This is the lowest plate of a small training quadcopter; it clamps four arm roots from below and carries the feet of the camera cage at the nose. From the frame centre, nose towards -y, M3 screws pass at (±10, ±10), (±15, ±25.5), (±21.5, 0) and, for the 7 x 6 mm cage feet, (±13.6, -71), while at (±15.25, ±15.25) screw heads 5.7 mm across and 1.65 mm high must bear on the arms themselves; leads pass at the centre and need tying down ahead of the arms. At full thrust each root presses down with up to 75 N near its inner screw, the aircraft lands on wet grass and crashes often, and 500 light, cheap, non-conducting plates are needed a year.

Phenolic laminate insulates and costs little, and a router cuts the whole plate from 3 mm sheet without tooling. That thickness swallows the 1.65 mm stack heads, which pass through 6.2 mm holes and reach the arms. All the other M3 holes are 3.2 mm.

The 75 N lands close to the inner screws, so the plate is left solid around them apart from the other screw holes and a 9 mm lead hole at the centre. Ahead of the arms, the load is only what the cage brings. There I open a central window and, further forward, two slots with a 7 mm rib between them. The nose corners are rounded at 4.5 mm about the cage screws, which leaves about 3 mm of laminate round each hole.

Four 2.2 mm holes beside the window take ties for the leads. Inside corners have at least 1.5 mm radius, so one small cutter does the window and both slots. The plate is about 106 mm long.

The model, in CadQuery:

```python
"""Bottom plate."""

import math

import cadquery as cq

M3_CLEAR, M2_CLEAR = 3.2, 2.2
HEAD_CLEAR = 6.2
BOTTOM_T = 3
STACK_PITCH = 30.5  # standard flight controller pattern, M3
SMALL_STACK_PITCH = 20  # standard small pattern, M3; for its boards, longer screws take the place of the four inner ones
STACK = (STACK_PITCH / 2, STACK_PITCH / 2)
INNER = (SMALL_STACK_PITCH / 2, SMALL_STACK_PITCH / 2)
SIDE = (21.5, 0)
POST = (15, 25.5)
CAGE_T = 6
CAMERA_WIDTH, CAMERA_PLAY = 19, 0.2  # standard micro camera
SHIM_T = 1  # one a side; one is left out for a 20 mm camera
CAGE_X = (CAMERA_WIDTH + CAMERA_PLAY + CAGE_T) / 2 + SHIM_T
NOSE = (CAGE_X, -71)
WIRE_HOLE_D = 9
BOTTOM_OUTLINE = [
    (0, -70.5, 22), (19.5, -78.5, 4.5), (15, -50, 90), (19, -27, 20), (25.5, -13, 6), (25, 0, 40), (25.5, 13, 6),
    (18.5, 31.5, 4.5), (10.5, 29.5, 4), (8, 20, 5)]
BOTTOM_SLOT = [(3.5, -66.5, 1.5), (6.5, -66.5, 1.5), (10.5, -62, 3), (10.5, -45, 3), (3.5, -45, 3)]
BOTTOM_WINDOW = [(4.5, -40, 3), (4.5, -18.5, 3)]
BOTTOM_TIE_HOLES = [(8, -22), (8, -33.5)]


def outline(corners):
    """A closed wire through corners (x, y, radius)."""
    points = [cq.Vector(x, y, 0) for x, y, _ in corners]
    wire = cq.Workplane("XY")
    for i, (_, _, radius) in enumerate(corners):
        corner = points[i]
        back = (points[i - 1] - corner).normalized()
        ahead = (points[(i + 1) % len(points)] - corner).normalized()
        half_angle = back.getAngle(ahead) / 2
        setback = radius / math.tan(half_angle)
        start = corner + back * setback
        middle = corner + (back + ahead).normalized() * (radius / math.sin(half_angle) - radius)
        end = corner + ahead * setback
        wire = wire.lineTo(start.x, start.y) if i else wire.moveTo(start.x, start.y)
        wire = wire.threePointArc((middle.x, middle.y), (end.x, end.y))
    return wire.close()


def left(corners):
    return [(-x, *rest) for x, *rest in corners]


def whole(half):
    """Both halves of an outline that is symmetric about x = 0."""
    return half + [c for c in left(half)[::-1] if c[0]]


def pair(*places):
    return [(s * x, y) for x, y in places for s in (1, -1)]


def four(place):
    return pair(place, (place[0], -place[1]))


plate = (
    outline(whole(BOTTOM_OUTLINE)).extrude(BOTTOM_T)
    .cut(outline(BOTTOM_SLOT).extrude(BOTTOM_T))
    .cut(outline(left(BOTTOM_SLOT)).extrude(BOTTOM_T))
    .cut(outline(whole(BOTTOM_WINDOW)).extrude(BOTTOM_T))
)
plate = (
    plate.faces(">Z").workplane(origin=(0, 0, 0))
    .pushPoints([(0, 0)]).hole(WIRE_HOLE_D)
    .pushPoints(four(INNER) + four(POST) + pair(SIDE, NOSE)).hole(M3_CLEAR)
    .pushPoints(four(STACK)).hole(HEAD_CLEAR)  # room for the stack screws' heads, which bear on the arms
    .pushPoints(pair(*BOTTOM_TIE_HOLES)).hole(M2_CLEAR)
)

result = plate
```
